This part carries one bearing housing of a telescope's declination axis on the end of a welded fork. Heights are from that axis, and widths run outboard from the housing's inner face. The housing is 46 mm wide and reaches up to 76 mm. Its foot takes three M8 screws from the front, 51 mm below the axis at widths 7, 21 and 35; above, it has only M8 threads in its back, 51 mm up at 14 and 35. From behind and below, a 50 × 60 mm tube arrives at 45°, centred 16 mm below the axis at width 27. A 4 mm strap must lie on the part's top edge, hidden behind the housing. A drive pulls the housing forward with about 1,000 N, and the housing must sit true although the fork distorts in welding. Four a year.

The seat must be flat where the housing sits and still be weldable to a tube. It is laser-cut from thick S235 plate with about 2 mm of stock, welded to the fork and only then faced to 10 mm, so the fork's distortion is machined away.

The tube, cut at 45°, leaves a footprint 50 mm wide and 85 mm high. The lower part is therefore 54 mm wide and reaches 60 mm below the axis, which leaves a ledge of about 2 mm for the weld. Above the tube the plate narrows to the housing's 46 mm.

Its top edge is at 70 mm. The 4 mm strap on it then ends at 74, below the housing's 76.

The screws follow the housing: three M8 threads below, where it is screwed from the front, and two 9 mm clearance holes above, where screws come from behind.

The part in OpenSCAD (millimetres):

```openscad
// Drive seat.

$fn = 96;

CLEARANCE = 9;  // M8
SEAT_W = 120;
SEAT_L = 54;
SEAT_T = 10;
HOUSING_SCREW_X = 51;
DRIVE_HOUSING_L = 46;
DRIVE_SEAT_TOP = 70;
DRIVE_SEAT_TAPER = [28, 44];
ROOF_SCREWS = [for (y = [14, 35]) [HOUSING_SCREW_X, y]];  // M8, from behind its seat
FOOT_ROW = [for (y = [7, 21, 35]) [-HOUSING_SCREW_X, y]];  // M8, from the inner face
eps = 0.01;

module drill(places, d, depth) {
    for (p = places)
        translate([-p[0], p[1], -eps])
            cylinder(d = d, h = depth + 2 * eps);
}

// Behind a bearing housing, faced on the welded fork; x runs down from the axis,
// y outboard from the housing's inner face, and z forward from the welded back.
// `top` lists the upper corners.
module seat_plate(top, screws) {
    difference() {
        linear_extrude(SEAT_T)
            polygon(concat([[SEAT_W / 2, 0], [SEAT_W / 2, SEAT_L]], top));
        drill(screws, 8, SEAT_T);
    }
}

// above the tube it narrows to its housing's width
module drive_seat() {
    low = DRIVE_SEAT_TAPER[0];
    high = DRIVE_SEAT_TAPER[1];
    difference() {
        seat_plate([
            [-low, SEAT_L],
            [-high, DRIVE_HOUSING_L],
            [-DRIVE_SEAT_TOP, DRIVE_HOUSING_L],
            [-DRIVE_SEAT_TOP, 0]
        ], FOOT_ROW);
        drill(ROOF_SCREWS, CLEARANCE, SEAT_T);
    }
}

drive_seat();
```
